You are designing the front panel of a welded outdoor control cabinet, 740 mm wide. Datum: the middle of the door opening, on the panel's outer face.

- The panel reaches from 410 mm below the datum to 412 mm above, where its top edge presses into the roof's gasket.
- A rain collar, 620 × 708 mm inside with 17 mm corner radii, is welded round the opening on the outer face.
- Two hinge blocks sit outside, 345 mm left of the datum. Their M5 threads are at heights ±157 and ±233 mm, and the screws come from inside.
- The side walls start 4 mm behind the outer face and are welded to the panel.
- The floor's upstanding rim is welded to its inside.

The door weighs about 12 kg and swings 120°. Rain, sun and −30 °C are normal. Quantity: 400 a year.

At 400 a year a press tool for a panel this size wouldn't pay, so the wall is laser-cut from 2 mm DC01 sheet and folded. It is powder coated once the whole housing is welded, which also covers the seams.

Both sides are folded back 30 mm. These returns lap 26 mm over the side walls, which gives the welder an edge to follow, and they stiffen the 60 mm strips that are left beside the opening. Top and bottom stay plain: the roof's gasket wants a straight edge, and the floor brings its own rim.

The opening matches the inside of the collar, 620 × 708 mm with 17 mm corners, so no ledge holds water. Four 5.5 mm holes let the M5 hinge screws through from inside. The door pulls on the upper hinge with about 118 N × 345 / 390 = 104 N, which the strip beside the fold can take.

CAD program (FreeCAD, mm):

```python
"""Front wall."""

import FreeCAD as App
import Part
from FreeCAD import Vector

PLATE_T = 15
LEG_L = 1560
BEAM_Z = LEG_L + 2 * PLATE_T
SHEET = 2
CAB_W = 740
CAB_Z = 745
HANGER_Z, HANGER_GAP = BEAM_Z - PLATE_T, 4
ROOF_Z = HANGER_Z - HANGER_GAP
CAB_TOP = ROOF_Z - SHEET
ROOF_SPACER = (6.4, 10, 2)
WALL_TOP = CAB_TOP - ROOF_SPACER[2]
CAB_H = WALL_TOP - CAB_Z
DOOR_Z = 1155
OPENING_W = 620
OPENING_H = 708
OPENING_R = 17
HINGE_X = -345
HINGE_Y = (-195, 195)
HINGE_SCREW_Y = (-38, 38)


def rounded(width, height, radius, thickness):
    """A centred plate with rounded corners, its top at z = 0."""
    plate = Part.makeBox(width, height, thickness, Vector(-width / 2, -height / 2, -thickness))
    corners = [e for e in plate.Edges if abs(e.CenterOfMass.z + thickness / 2) < 1e-6]
    return plate.makeFillet(radius, corners)


def bent_block(width, top, radius):
    """A block along the wall's height, with its two long top edges rounded."""
    block = Part.makeBox(width, CAB_H, top + 30, Vector(-width / 2, PANEL_SPAN[0], -30))
    bends = [e for e in block.Edges
             if abs(e.CenterOfMass.z - top) < 1e-6 and abs(abs(e.CenterOfMass.x) - width / 2) < 1e-6]
    return block.makeFillet(radius, bends)


def drill(shape, diameter, depth, places):
    return shape.cut([Part.makeCylinder(diameter / 2, depth, Vector(x, y, -depth)) for x, y in places])


PANEL_SPAN = (CAB_Z - DOOR_Z, WALL_TOP - DOOR_Z)
HINGE_SCREWS = [(HINGE_X, y + step) for y in HINGE_Y for step in HINGE_SCREW_Y]

part = bent_block(CAB_W, 0, 2 * SHEET).cut(bent_block(CAB_W - 2 * SHEET, -SHEET, SHEET))
part = part.cut(rounded(OPENING_W, OPENING_H, OPENING_R, SHEET))
part = drill(part, 5.5, SHEET, HINGE_SCREWS)

result = part
Part.show(result)
```
